This part holds the elbow bearing of a robot arm on top of the lower link. Heights are from the link's top face; 0° points away from the shoulder.

- Link: a recess of 92 mm, 3.5 deep, centres the part. M5 threads on 105 mm lie at ±22.5°, ±67.5° and ±112.5°. At ±157.5° the link is open underneath.
- Bearing: outside 120, width 15, lower face at 8. Eight M5 screws go down through its outer ring, on 105 mm, at all the angles above.
- The inner ring, up to diameter 84.5, turns. So does a pulley flange of 76 mm that hangs from it.
- A sheet band of 136 mm inside diameter shields the bearing, held by twelve M3 at height 12, at 6° and every 30° on.
- The link's lid, 3 mm high, leaves a round opening of 137 mm.
- Tilting moment: allow 100 N m. The pod alone gives 88 N x 0.54 m = 48 N m.
- Yearly number: 120.

A bearing seat needs its pocket true to its pilot, so I turn this ring from 6061 tube, then drill and tap it. It is anodised black.

Six of the bearing's screws pass through the floor into the link. The other two stand over the link's opening and must hold in the floor itself. Its 8 mm offer an M5 up to 1.6 diameters of thread, which is enough in aluminium.

The bore is 87 mm. The floor thus carries only the bearing's outer ring, and the pulley's flange turns inside with 5.5 mm to spare.

Outside, the ring measures 136 mm, to fit the band and leave 0.5 mm to the lid. That makes the wall round the bearing 8 mm thick. The band's M3 threads are 5.5 mm deep and their holes 7 mm, with flat bottoms, so 1 mm of metal remains in front of the bearing. A common drill taken to 7 mm at full diameter would reach 0.75 mm deeper with its point and leave only 0.25 mm. So I drill until the point is 7 mm deep, then square the bottom with a 2.5 mm end mill. The pocket holds the bearing over 10 mm of height, below a chamfer that leads it in.

The model, in OpenSCAD:

```openscad
// Elbow seat.

$fn = 96;

M3_PITCH = 0.5;
M5_CLEARANCE = 5.5;
WIDE_FIT = 0.12;
ARM_BEARING_OUTSIDE = 120;
ARM_BEARING_OUTER = 105;
ARM_BEARING_SCREWS = 8;
ARM_BEARING_START = 22.5;
BAND_SCREWS = 12;
BAND_SCREW_UP = 6;
FOLD = 38;
LOWER_Z = 349;
LOWER_H = 48;
LOWER_TOP = LOWER_Z + LOWER_H;
SEAT_R = 68;
SEAT_FLOOR = 8;
SEAT_H = 19;
SEAT_BORE_R = 43.5;
SEAT_PILOT_R = 46;
ELBOW_SHORT = [3, 4];
ELBOW_LONG = [0, 1, 2, 5, 6, 7];
NECK_BAND_Z = 403;
NECK_BAND_START = 268;

pilot = SEAT_PILOT_R - WIDE_FIT / 2;
pocket = ARM_BEARING_OUTSIDE / 2;
eps = 0.01;

// Drills down from the origin.
module drill(d, depth) {
    translate([0, 0, -depth])
        cylinder(d = d, h = depth + eps);
}

module tap(m, pitch, depth) {
    drill(m, depth);
    drill(m - pitch, depth + 3 * pitch);
}

// Holes through the floor, at the numbered places of the bearing's outer ring.
module floor_holes(places, d) {
    for (k = places)
        rotate([0, 0, ARM_BEARING_START + 360 * k / ARM_BEARING_SCREWS])
            translate([ARM_BEARING_OUTER / 2, 0, SEAT_FLOOR])
                drill(d, SEAT_FLOOR + eps);
}

module around(radius, z, count, start) {
    for (k = [0 : count - 1])
        rotate([0, 0, start + 360 * k / count])
            translate([radius, 0, z])
                rotate([0, 90, 0])
                    children();
}

module body() {
    rotate_extrude($fn = 360)
        polygon([
            [SEAT_BORE_R, -3],
            [pilot, -3],
            [pilot, 0],
            [SEAT_R, 0],
            [SEAT_R, SEAT_H],
            [pocket + 0.5, SEAT_H],
            [pocket, SEAT_H - 1],
            [pocket, SEAT_FLOOR],
            [SEAT_BORE_R, SEAT_FLOOR]
        ]);
}

difference() {
    body();
    floor_holes(ELBOW_LONG, M5_CLEARANCE);
    floor_holes(ELBOW_SHORT, 5);
    around(SEAT_R, NECK_BAND_Z + BAND_SCREW_UP - LOWER_TOP, BAND_SCREWS, NECK_BAND_START - 180 + FOLD)
        tap(3, M3_PITCH, 5.5);
}
```
